Design a short shaft that takes a drive from a mitre gear, in an oil-filled room, to a belt pulley in a dry one. It runs in a robot's wrist.

Along the shaft, measured from the point where the mitre gears' axes cross:

- Mitre gear, bore 20 mm, from 25 to 42; then a 4 mm shim that sets the mesh.
- Ball bearing 20 × 42 × 12 mm, from 46 to 58.
- Shaft seal for a 25 mm track, from 84 to 91.
- Second bearing of the same size, from 92 to 104.
- Pulley, bore 20 mm, from 108 to 132. The belt's middle is at 119.

Gear and pulley have their bores ground 0.03 mm under size, and each has a 6 × 4 × 16 mm key. Shaft, shim, bearings and seal go in through a 42 mm bore. Peak torque is 20 N m, reversing, and the belt loads the shaft with about 1,000 N. Overhaul at 20,000 h. 400 a year.

The stresses are small. The belt's 1,000 N acts 21 mm outside the second bearing, which bends a 20 mm shaft to about 27 MPa; torsion adds 13 MPa. What matters is that gear and pulley never work loose under reversing torque, and that the seal's track lasts. I use 42CrMo4, turned from bar and then ground. That alone doesn't make the track last: heat-treated bar has about 30 HRC, and a seal's lip needs at least 45. So the drawing calls for induction hardening to 55 HRC from 82 to 91 mm, and then for plunge grinding there, so that no spiral marks carry oil past the lip.

Both ends are 20 mm, ground 0.01 mm over size, which seats the bearings. Gear and pulley are pressed onto the same diameters with 0.04 mm of interference, so their grip carries the torque and the keys only set the angle. One diameter at each end also means one grinding size.

Between 58 and 92 mm the shaft is 25 mm. This step does two jobs: its shoulders locate the two bearings, and its surface is the seal's track. The keyseats are 2.5 mm deep, centred at 33 and 119 mm, under the two hubs.

The model, in FreeCAD:

```python
"""A6 cross shaft."""

import FreeCAD as App
import Part
from FreeCAD import Vector

LEAD = 0.8  # lead-in chamfer of seats, spigots and shaft ends
TIGHT = 0.01  # bearing journals are this much over size (k5)

KEY_WIDTH = 6
KEY_LENGTH, KEY_SEAT = 16, 2.5  # DIN 6885-3: under pressed hubs

A6_SHOULDER = 92  # under the cross shafts' outer bearings


def keyseat(diameter, z):
    floor, radius = diameter / 2 - KEY_SEAT, KEY_WIDTH / 2
    low, high = z - KEY_LENGTH / 2, z + KEY_LENGTH / 2
    a = Vector(floor, -radius, low + radius)
    b = Vector(floor, -radius, high - radius)
    c = Vector(floor, radius, high - radius)
    d = Vector(floor, radius, low + radius)
    edges = [
        Part.LineSegment(a, b).toShape(),
        Part.Arc(b, Vector(floor, 0, high), c).toShape(),
        Part.LineSegment(c, d).toShape(),
        Part.Arc(d, Vector(floor, 0, low), a).toShape(),
    ]
    return Part.Face(Part.Wire(edges)).extrude(Vector(KEY_SEAT + 0.5, 0, 0))


diameter = 20
journal = (diameter + TIGHT) / 2
collar = 25 / 2

# seal's track, 82 to 91: induction hardened to 55 HRC, then plunge ground
contour = [
    (0, 23),
    (journal - LEAD, 23),
    (journal, 23 + LEAD),
    (journal, 58),
    (collar - LEAD, 58),
    (collar, 58 + LEAD),
    (collar, A6_SHOULDER - LEAD),
    (collar - LEAD, A6_SHOULDER),
    (journal, A6_SHOULDER),
    (journal, 132 - LEAD),
    (journal - LEAD, 132),
    (0, 132),
]
points = [Vector(r, 0, z) for r, z in contour]
profile = Part.Face(Part.makePolygon(points + points[:1]))
shaft = profile.revolve(Vector(0, 0, 0), Vector(0, 0, 1), 360)

result = shaft.cut([keyseat(diameter, z) for z in (33, 119)])
Part.show(result)
```
